Four hundred times a year we need the shaft that closes both blades of a wire cutter, by driving two opposed racks of module 1.25 and 20° whose reference lines lie 8 mm either side of its axis. Distances upstream from the cutting plane are: racks from 5 mm downstream to 13.5 mm upstream, a slide that passes across the shaft's end 5 mm downstream, a flanged F6901 bearing of 12 mm bore from 14 to 20 mm, a 6301 of 12 mm bore from 45 to 57 mm, a gear wheel's hub of 12 mm bore with two opposite 4 mm keyways from 57 to 87 mm, and a cover's inner wall at 90.4 mm. One turn must move each rack by 47.1 mm; at a stall each takes 4,050 N, which makes 2 × 4,050 × 0.0075 = 61 N m, and the wheel's teeth add 2.6 kN sideways at 66 mm.

A rack movement of 47.1 mm per turn means 12 teeth. Without profile shift they would be undercut, and their root circle of 11.9 mm would lie below the 12 mm shaft. A shift of +0.4 cures the undercut and lifts the root to 12.9 mm, so the hob runs out clear of the bearing seat. That leaves no wall for a separate pinion with a keyway, so teeth and shaft are one piece.

It is turned from 16MnCr5, hobbed, case-hardened and ground. The end with the circlip's groove stays soft.

Two opposite keys, 28 mm long, take 5.1 kN each at a stall; one alone would take double. Between their seats the shaft sees about 61,000 / 264 = 230 MPa in torsion, and the wheel's bending comes on top. Fatigue there still has to be tested.

Only the seat next to the pinion is raised to a press fit. The rest is 11.98 mm, so that bearing slides freely along it to its place. The 6301 goes on after it and stays on the 11.98 mm, so it is fixed there with retaining compound; loose, its inner ring would creep under the wheel's load.

The model, in build123d:

```python
"""Pinion shaft. Its axis is z, which is 0 at the cutting plane and counts downstream, so places upstream are negative."""

import math
from build123d import *

def polar(radius, angle, centre=(0, 0)):
    return centre[0] + radius * math.cos(math.radians(angle)), centre[1] + radius * math.sin(math.radians(angle))


SIDES = (-1, 1)  # the two flanks of a tooth gap
SLIP = 0.02  # off a seat that a hub is pushed onto
PRESS = 0.02
JOURNAL_FIT = 0.005  # on a shaft, under a ball bearing (k5)
EDGE = 0.5  # chamfer on turned edges and at the mouth of a seat
RELIEF_R = 0.5
BEARING = {608: (8, 22, 7, 12.5), 624: (4, 13, 5, 6.9), 6001: (12, 28, 8, 17.1), 6002: (15, 32, 9, 20.4),  # ISO 15: bore, outside, width, inner ring
           6301: (12, 37, 12, 20), 6900: (10, 22, 6, 13.8), 6901: (12, 24, 6, 15.8)}
BEARING |= {f"F{number}": BEARING[number] for number in (6001, 6900, 6901)}
CIRCLIP_GROOVE = {12: 11.5}
CIRCLIP_SLOT = 1.1
KEY_DEPTH = {3: (1.8, 1.4), 4: (2.5, 1.8), 5: (3, 2.3), 6: (3.5, 2.8)}  # DIN 6885: in the shaft, in the hub
KEY_ROOT = 0.2
MODULE, PRESSURE_ANGLE, BACKLASH = 1, 20, 0.06
PINION_MODULE, PINION_TEETH, PINION_SHIFT, PINION_X, PINION_SHAFT = 1.25, 12, 0.4, (-14, 4.5), 12
BOSS_X = -57
WHEEL_HUB_L = 30
WHEEL_KEY, WHEEL_KEY_L, WHEEL_KEY_ANGLES, PINION_END = 4, 28, (0, 180), BOSS_X - WHEEL_HUB_L - 2.7


def facing(x_dir, z_dir):
    def place(x, y, z, spin=0):
        return Location(Plane((x, y, z), x_dir, z_dir)) * Rot(0, 0, spin)
    return place


right = facing((0, 1, 0), (1, 0, 0))


def span(size, middle=0):
    return middle - size / 2, middle + size / 2


def mid(ends):
    return (ends[0] + ends[1]) / 2


def size(ends):
    return abs(ends[1] - ends[0])


CUT = Mode.SUBTRACT


def turned(*steps, mode=Mode.ADD):
    """Cylinders on the z axis, each as (diameter, from, to)."""
    for diameter, *ends in steps:
        with Locations((0, 0, mid(ends))):
            Cylinder(diameter / 2, size(ends), mode=mode)


def rims(part, diameter, *heights):
    """The circular edges of that diameter at those heights."""
    return [e for e in part.edges().filter_by(GeomType.CIRCLE) if abs(2 * e.radius - diameter) < 1e-3 and any(abs(e.arc_center.Z - z) < 1e-3 for z in heights)]


def journal(number, shoulder, way):
    """The raised seat for an inner ring that lies on that side of its shoulder, as (diameter, from, to)."""
    bore, _, width, _ = BEARING[number]
    return bore + JOURNAL_FIT, *span(width, shoulder + way * width / 2)


def relief(diameter, z, way):
    """A round groove for the grinding wheel, on that side of a shoulder."""
    with Locations((0, 0, z + way * RELIEF_R)):
        Torus(diameter / 2, RELIEF_R, mode=CUT)


def slot(places, length, width, depth):
    with BuildSketch(*places) as outline:
        SlotOverall(length, width)
    extrude(outline.sketch, amount=-depth, mode=CUT)


def key_seat(diameter, key, length, z, angle=0):
    slot([Rot(0, 0, angle) * right(diameter / 2 + PRESS, 0, z, 90)], length, key, KEY_DEPTH[key][0] + PRESS)


def circlip_groove(diameter, z):
    turned((diameter + 1, z - CIRCLIP_SLOT, z), mode=CUT)
    turned((CIRCLIP_GROOVE[diameter], z - CIRCLIP_SLOT, z))


def spur_teeth(teeth, ends, shift=0, module=MODULE):
    """Involute teeth about z, one of them on +x."""
    alpha, pitch = math.radians(PRESSURE_ANGLE), module * teeth / 2
    base, tip = pitch * math.cos(alpha), pitch + module * (1 + shift)
    root = tip - 2.25 * module

    def flank(radius, hand):
        roll = math.acos(min(base / radius, 1))
        half_tooth = (math.pi / 2 + 2 * shift * math.tan(alpha) - BACKLASH / module) / teeth + math.tan(alpha) - alpha - math.tan(roll) + roll
        return polar(radius, hand * math.degrees(math.pi / teeth - half_tooth))

    start, end = max(base, root), tip + 0.05
    with BuildSketch() as gap:
        with BuildLine():
            for hand in SIDES:
                ThreePointArc(flank(start, hand), flank(mid((start, end)), hand), flank(end, hand))
                if root < base:
                    Line(flank(root, hand), flank(base, hand))
            for radius in (root, end):
                ThreePointArc(flank(radius, -1), (radius, 0), flank(radius, 1))
        make_face()
    with BuildSketch(Plane.XY.offset(ends[0])) as outline:
        Circle(tip)
        with PolarLocations(0, teeth, 180 / teeth):
            add(gap.sketch, mode=CUT)
    extrude(outline.sketch, amount=size(ends))


PINION_JOURNAL = journal("F6901", PINION_X[0], -1)

wheel = (BOSS_X - WHEEL_HUB_L, BOSS_X)
with BuildPart() as shaft:
    turned((PINION_SHAFT - SLIP, PINION_END, PINION_X[0]), PINION_JOURNAL)
    chamfer(rims(shaft, PINION_SHAFT - SLIP, PINION_END), EDGE)
    relief(PINION_SHAFT, PINION_X[0], -1)
    spur_teeth(PINION_TEETH, PINION_X, PINION_SHIFT, PINION_MODULE)
    circlip_groove(PINION_SHAFT, wheel[0])
    for angle in WHEEL_KEY_ANGLES:
        key_seat(PINION_SHAFT, WHEEL_KEY, WHEEL_KEY_L, mid(wheel), angle)
        fillet(shaft.edges(Select.LAST).group_by(lambda edge: round(abs(edge.center().X), 3))[0], KEY_ROOT)

result = shaft.part
```
